In a motor's wound stator, each slot's open side needs an insulating closure that keeps the wires out of the rotor's way; a year's motors take 45,000. From the shaft's axis, the tooth tips' outer faces, which look into the slot, lie at radius 57.8 mm with a 3 mm mouth between them, where the slot is 13.3 mm wide and its flanks open outward at 10 degrees each. The flanks already carry insulation 0.3 mm thick and 46 mm long, the wire works at up to 300 V and can reach 145 C before the motor's thermal contacts open, and the closure is drawn in endwise together with the coil.

A flat strip would close the mouth but leave a seam at each edge, where a wire could reach the steel. This piece is a cap with two legs instead. The legs lie inside the flank insulation and overlap it by 4.5 mm of the slot's depth, so any path from copper to steel has to go round that overlap.

The cap is 12.7 mm wide and bears on the tooth tips by about 4 mm on each side of the mouth. It is 0.5 mm thick, thicker than the flank insulation because it spans the open mouth and is pushed along the slot. The length of 46 mm matches the insulation beside it. It is cut on a steel-rule die and folded hot, with 1 mm outside radii.

The sheet is a laminate of aramid paper and polyester film rated for 155 C, 10 C more than the thermal contacts allow. Plain PET film would not stand the heat: as winding insulation it is rated for about 130 C, 15 C less than they allow. The flank insulation is plain PET and touches the same wire, so its designer is asked to change it to the same kind of laminate. It keeps its thickness of 0.3 mm, so this piece fits inside it as before.

CAD program (CadQuery, mm):

```python
"""Slot wedge, folded from a laminate of aramid paper and polyester film rated for 155 C."""

import math
import cadquery as cq

SHEET, SHEETS, SLOTS = 0.5, 80, 18
STACK_L = SHEET * SHEETS
SLOT = dict(near=57.8, tooth=7)
LINER_T, LINER_OUT = 0.3, 3
WEDGE_T, WEDGE_LAP = 0.5, 4.5  # the wedge's legs lie so far inside the liner


def tan(degrees):
    return math.tan(math.radians(degrees))


def slot_points(near, tooth, inset=0):
    """The two flank points at x = near of a stator slot between parallel teeth, made smaller by inset."""
    half_pitch = 180 / SLOTS
    flank = near * tan(half_pitch) - (tooth / 2 + inset) / math.cos(math.radians(half_pitch))
    return [(near, -flank), (near, flank)]


def folded(path, thickness):
    """The section of a folded sheet; the path follows its outer face and turns left at every fold."""
    normals = [cq.Vector(a[1] - b[1], b[0] - a[0]).normalized() for a, b in zip(path, path[1:])]
    inner = []
    for (x, y), before, after in zip(path, normals[:1] + normals, normals + normals[-1:]):
        shift = (before + after) * (thickness / (1 + before.dot(after)))
        inner.append((x + shift.x, y + shift.y))
    return path + inner[::-1]


LINER_L = STACK_L + 2 * LINER_OUT


def wedge_path():
    """A cap under the tooth tips, whose legs lie inside the liner."""
    low, high = slot_points(**SLOT, inset=LINER_T)
    low_end, high_end = slot_points(**{**SLOT, "near": SLOT["near"] + WEDGE_LAP}, inset=LINER_T)
    return [high_end, high, low, low_end]


wedge = (
    cq.Workplane("XY")
    .workplane(offset=-LINER_L / 2)
    .polyline(folded(wedge_path(), WEDGE_T))
    .close()
    .extrude(LINER_L)
)

# folds: inner corners, then outer corners
wedge = wedge.edges("|Z").edges(">>X[1]").fillet(WEDGE_T)
wedge = wedge.edges("|Z").edges("<X").fillet(2 * WEDGE_T)

result = wedge
```
